We need 400 lower covers a year for a turbomolecular vacuum pump. The cover closes the fore-vacuum, removes heat and anchors the pump if its rotor seizes. Heights are from the underside.

- Pump base: lower face at 45 mm, 202 mm across, with a recess 158 mm across and 5 mm deep, an O-ring recess round it, out to 166.5 mm, and six M8 threads on a 184 mm circle.
- Axial magnets hang inside, 90 mm across, their screw heads reaching down to height 4 mm.
- A sensor lead leaves downward on the axis at height 8 mm and bends at 4 mm radius.
- Wiring terminals reach a diameter of 144.2 mm and down to height 27 mm.
- The tool's restraint: four M8 screws on a 130 mm circle, taking 1100 N m.
- Cooling water: 2 L/min, up to 6 bar, two G1/8 fittings, 100 W.
- Atmosphere outside, vacuum inside, 80 °C bake.

Heat, torque and vacuum meet in this cover. I choose 6061 aluminium for its conductivity, turned to a cup and then milled for the water fittings, drilled and tapped.

A seizing rotor puts 1100/(4 × 0.065) = 4.2 kN sideways on each restraint screw. Outside the magnets the floor is therefore a ring 24 mm thick. Its M8 threads are 16 mm deep, and 8 mm of metal remains between them and the vacuum.

The same ring holds the water: a straight 8 mm passage, drilled from both ends, with no joint between water and vacuum. The recesses for the fittings leave only 2 mm beside two of the M8 threads, so that place needs a load test.

Under the magnets the floor is 3 mm thick, which clears their screw heads by 1 mm. A 30 mm dish, 1 mm deeper, gives the sensor's lead room to bend. There the atmosphere causes about 6 × 1.3 × 0.1013 × 51²/(16 × 2²) = 32 MPa, which 6061 carries easily.

CAD program (build123d, mm):

```python
"""Lower cover."""

from build123d import *

WIDE_PLAY = 0.12
EDGE = 0.5
BASE_D = 202
BASE_Z = 45
CUP_D, COVER_T = 158, 9
CUP_BORE, CUP_FLOOR, SUMP_D, SUMP_FLOOR = 146, 24, 102, 3
DISH_D, DISH_FLOOR = 30, 2  # room for the bend of the axial sensor's lead
ANCHOR_CIRCLE, ANCHOR_L = 130, 16  # four M8 for the tool's restraint; a seizing rotor gives 1100 N m, 4.2 kN on each
WATER_X, WATER_Y, WATER_Z, WATER_BORE, WATER_SEAT_W = -62, 34, 12, 8, 20  # at 2 L/min, 100 W leave the base 30 K over the water
BOLT_CIRCLE, BOLTS = 184, 6
STACK_D = 158
BASE_RECESS = 5
FRONT = 270
REAR = 90
VENT_THREAD = 9.73
VENT_HOLE_L = 10
CLEAR = {3: 3.4, 4: 4.5, 5: 5.3, 6: 6.6, 8: 9}  # clearance holes for screws


def section(*corners):
    """Half section of a round piece from corners (diameter, height); a third number is a chamfer."""
    with BuildSketch(Plane.XZ) as sketch:
        Polygon(*[(d / 2, z) for d, z, *_ in corners], align=None)
        for d, z, size in (corner for corner in corners if len(corner) == 3):
            chamfer(sketch.vertices().sort_by_distance((d / 2, z, 0))[0], size)
    return sketch.sketch


def radial(angle, r, z):
    """A place on the side of the pump, its z axis pointing outward."""
    return Rot(0, 0, angle) * Plane.YZ.offset(r).location * Pos(0, z)


def square(circle):
    """Four screws on a circle, between the axes."""
    return PolarLocations(circle / 2, 4, 45)


def water_ports():
    """Both ends of the cooling passage, G1/8 (ISO 228)."""
    return [Pos(WATER_X, 0) * radial(angle, WATER_Y, WATER_Z) for angle in (FRONT, REAR)]


rim, lip = BASE_Z - COVER_T, BASE_Z + BASE_RECESS - EDGE
with BuildPart() as cover:
    revolve(section((0, 0), (CUP_D, 0, 2 * EDGE), (CUP_D, rim), (BASE_D, rim, EDGE), (BASE_D, BASE_Z, EDGE), (STACK_D - WIDE_PLAY, BASE_Z),
                    (STACK_D - WIDE_PLAY, lip, EDGE), (CUP_BORE, lip, EDGE), (CUP_BORE, CUP_FLOOR), (SUMP_D, CUP_FLOOR, EDGE),
                    (SUMP_D, SUMP_FLOOR), (DISH_D, SUMP_FLOOR), (DISH_D, DISH_FLOOR), (0, DISH_FLOOR)))
    with PolarLocations(BOLT_CIRCLE / 2, BOLTS):
        Hole(CLEAR[8] / 2)
    with square(ANCHOR_CIRCLE):
        Hole(8 / 2, ANCHOR_L)
    with BuildSketch(Plane.XZ.offset(WATER_Y), Plane.XZ.offset(-2 * WATER_Y)):  # seats for the hose fittings
        with Locations((WATER_X - WATER_SEAT_W / 2, WATER_Z)):
            SlotCenterToCenter(WATER_SEAT_W, WATER_SEAT_W)
    extrude(amount=WATER_Y, mode=Mode.SUBTRACT)
    with Locations(*water_ports()):
        Hole(VENT_THREAD / 2, VENT_HOLE_L)
        Hole(WATER_BORE / 2, WATER_Y + EDGE)

result = cover.part
```
